An obstacle radar and a compass have to be carried ahead of a cleaning drone's undercarriage, on a level cross tube 18 mm in diameter. With the top of the tube as the datum, the radar's upright back stands 78.8 mm ahead of the tube's axis and has two M4 threads 24 mm apart, 32 mm up. The compass, 26 mm square and 9 mm high, needs a flat, non-magnetic seat between tube and radar. Two saddles under the tube offer M4 threads at 12 mm either side of the middle, 14 mm ahead of and behind the tube's axis. The radar is 20 mm deep and weighs 110 g, but a careless hirer may press down on its front edge with 100 N. It works in spray; 200 a year.

Two flat seats at right angles make this a bent strip. I choose 5052-H32 because it bends without cracking round one and a half times its thickness, doesn't disturb the compass and stands the wet once anodised. Laser cutting and one bend need no tooling at 200 a year.

The strip is 40 mm wide and 4 mm thick, with a 6 mm inside radius, which is one and a half thicknesses. A 4 mm radius would be 2 mm too tight, and the outside of the bend might crack. The bend leaves 55 mm of flat ahead of the front screws' axes, which is room enough for the compass. The hand's load decides the thickness. At the front screws the lever is 85 mm, and the two holes leave 31 mm of width, so 100 N gives 8,500 / 82.7 = 103 MPa, against a yield of about 190 MPa.

The strip runs 21 mm behind the tube's axis to take the rear pair of screws, so the saddles are drawn up on both sides of the tube, and their friction keeps the bracket from turning. The upright leg is 44 mm high, which leaves 12 mm above the radar's screws. The flat between screws and bend is left plain for the compass.

The part in build123d (millimetres):

```python
"""Radar bracket."""

import math
from build123d import *

UP = (0, 0, 1)
FORE = (0, -1, 0)
SIDES = (1, -1)
CLEAR = {3: 3.4, 4: 4.5, 5: 5.5, 6: 6.6, 8: 9}
RAIL_X = 157.5
GEAR_Y = -10
LEG_TOP_Y, KNEE_Z, SKID_X, SKID_Y = 222, 440, 250, 395
FOOT_D = 38
SKID_Z = FOOT_D / 2
COLLAR_Z = 235
CROSS_D = 18
SADDLE_EDGE = 5
RADAR_Y = -415
RADAR_SIZE = (62, 20, 70)
BRACKET_W, BRACKET_T, BRACKET_BEND_R, BRACKET_H, BRACKET_TAIL, BRACKET_BOLT, RADAR_SCREW_Z = 40, 4, 6, 44, 21, 12, 32  # BRACKET_BEND_R: one and a half thicknesses, against cracks


def seat(point, out):
    """The place of a screw whose head bears at point and looks along out."""
    return Plane(origin=point, z_dir=out).location


def leg_point(z, sx=1, sy=-1):
    """On the axis of a slanted leg, from the landing gear's origin."""
    f = (KNEE_Z - z) / (KNEE_Z - SKID_Z)
    return Vector(sx * (RAIL_X + (SKID_X - RAIL_X) * f), sy * (LEG_TOP_Y + (SKID_Y - LEG_TOP_Y) * f), z)


RACK_Y = -leg_point(COLLAR_Z).Y
BRACKET_REACH = GEAR_Y - RACK_Y - RADAR_Y - RADAR_SIZE[1]
BRACKET_BEND_Y = -BRACKET_REACH + BRACKET_T + BRACKET_BEND_R
BRACKET_SCREWS = [(sx * BRACKET_BOLT, sy * (CROSS_D / 2 + SADDLE_EDGE)) for sx in SIDES for sy in SIDES]


def drill(points, out, d, depth):
    """Holes from points on a face that looks along out."""
    with Locations(*[seat(p, out) for p in points]):
        Cylinder(d / 2, depth, align=(Align.CENTER, Align.CENTER, Align.MAX), mode=Mode.SUBTRACT)


def bent_strip(plane, thickness, radius, angle, length, width):
    """A flange that leaves plane's origin along its x, bends towards its z and runs on for length; the sheet lies on plane."""
    turn = math.radians(angle)
    on_arc = lambda r, a: (r * math.sin(a), thickness + radius - r * math.cos(a))
    run = Vector(math.cos(turn), math.sin(turn)) * length
    outer, inner = Vector(on_arc(radius + thickness, turn)), Vector(on_arc(radius, turn))
    with BuildSketch(Plane(origin=plane.origin, x_dir=plane.x_dir, z_dir=-plane.y_dir)) as section:
        with BuildLine():
            ThreePointArc((0, 0), on_arc(radius + thickness, turn / 2), outer)
            Polyline(outer, outer + run, inner + run, inner)
            ThreePointArc(inner, on_arc(radius, turn / 2), (0, thickness))
            Line((0, thickness), (0, 0))
        make_face()
    extrude(section.sketch, amount=width / 2, both=True)


def radar_bracket_face():
    with BuildSketch() as sketch:
        with Locations((0, BRACKET_TAIL)):
            Rectangle(BRACKET_W, BRACKET_TAIL - BRACKET_BEND_Y, align=(Align.CENTER, Align.MAX))
        fillet(sketch.vertices().group_by(Axis.Y)[-1], 5)
        with Locations(*BRACKET_SCREWS):
            Circle(CLEAR[4] / 2, mode=Mode.SUBTRACT)
    return sketch.sketch


with BuildPart() as part:
    extrude(radar_bracket_face(), amount=BRACKET_T)
    bent_strip(Plane(origin=(0, BRACKET_BEND_Y, 0), x_dir=FORE, z_dir=UP), BRACKET_T, BRACKET_BEND_R, 90, BRACKET_H - BRACKET_T - BRACKET_BEND_R, BRACKET_W)
    drill([(s * BRACKET_BOLT, -BRACKET_REACH, RADAR_SCREW_Z) for s in SIDES], FORE, CLEAR[4], BRACKET_T)

result = part.part
```
